- Holds one end of a gate's gas spring below a truck's floor. One sits in the gate's lever and moves; another sits in the floor and is fixed.
- Datum: the spring's mid-plane, measured upward.
- Spring eye: Ø8 bore, 5 mm thick, 50 N; it must turn freely and come off for service.
- Floor plate: 10 to 18 mm. The moving pin passes through a curved slot 15 mm wide, whose ends stop the gate.
- Lever: 20 to 28 mm, with a Ø12.4 hole. The fixed pin's hole in the floor is also Ø12.4.
- The stop presses on the moving pin with 3.0 kN in the floor's thickness.
- Nothing may stand above the lever.
- Painted with the lever or the floor, after welding.
- Four per truck: 2,400 a year.

The spring's 50 N is nothing; the gate's stop sizes the pin. The 3.0 kN acts at the middle of the floor, 14 mm below the lever's top. The weld has to be up there, as only 2 mm lies between lever and floor, and the hole's play of 0.2 mm a side leaves the pin unsupported below it. The weld reaches 3 mm down, which leaves an arm of 11 mm, so a 12 mm pin bends at up to 33,000 / 170 = 194 MPa. S355 bar, which yields at 355 MPa, takes that.

One pin serves both places. It is 34 mm long, and its top ends flush with the lever at 28 mm. In the fixed position the same length simply stands 10 mm above the floor. It is welded into either hole, and in the slot it has 1.5 mm a side.

The pin's top edge has a chamfer of 3 mm x 45°. In the lever it is filled with weld to its root and ground flush. On a square edge a bead would stand above the lever, and grinding that off would take away most of what holds the gate's stop. The weld grips the lever's hole over a depth of 3 mm, a ring with a section modulus of π / 4 x 12.4² x 3 = 362 mm³. The stop's force acts 12.5 mm below the weld's middle and loads it with 37,500 / 362 = 104 MPa, or 107 MPa together with the 26 MPa of the straight push. The lever's S235 yields in shear at 136 MPa, so the weld holds. The fixed pin's chamfer stays empty: that pin carries only the spring, and a small fillet on the floor is enough.

Below the floor it steps down to 7.9 mm for the eye. The shoulder sits 0.2 mm above the eye, and a groove for a 6 mm E-clip starts 0.2 mm below it, so the spring turns without rattling and comes off with the clip. The whole profile is turned and grooved in one chucking, with a small chamfer to lead the eye on. The step and its groove are masked when the lever and the floor are painted: a usual coat of 0.06 mm would more than fill the eye's 0.05 mm a side.

CAD program (CadQuery, mm):

```python
"""Spring pin."""

import cadquery as cq

FLOOR = 324
FLOOR_T = 8
LEVER_Z = FLOOR + 2
SPRING_PIN = 12
SPRING_Z = FLOOR - FLOOR_T - 10
SPRING_EYE = (8, 5)
E_GROOVE = (6, 0.75)
WELD_CHAMFER = 3  # in the lever, filled with weld and ground flush


def turned(profile):
    """A solid of revolution about z from (diameter, z) corners."""
    return (
        cq.Workplane("XZ")
        .polyline([(d / 2, z) for d, z in profile])
        .close()
        .revolve(360, (0, 0), (0, 1))
    )


def ring(bore, outside, length):
    return cq.Workplane("XY").circle(outside / 2).circle(bore / 2).extrude(length)


EYE_TOP, PIN_TOP = SPRING_EYE[1] / 2 + 0.2, LEVER_Z + FLOOR_T - SPRING_Z
SPRING_PIN_SHAPE = [
    (0, -6),
    (SPRING_EYE[0] - 1.1, -6),
    (SPRING_EYE[0] - 0.1, -5.5),
    (SPRING_EYE[0] - 0.1, EYE_TOP),
    (SPRING_PIN, EYE_TOP),
    (SPRING_PIN, PIN_TOP - WELD_CHAMFER),
    (SPRING_PIN - 2 * WELD_CHAMFER, PIN_TOP),
    (0, PIN_TOP),
]

groove = ring(E_GROOVE[0], SPRING_PIN, E_GROOVE[1]).translate((0, 0, -EYE_TOP - E_GROOVE[1]))

result = turned(SPRING_PIN_SHAPE).cut(groove)
```
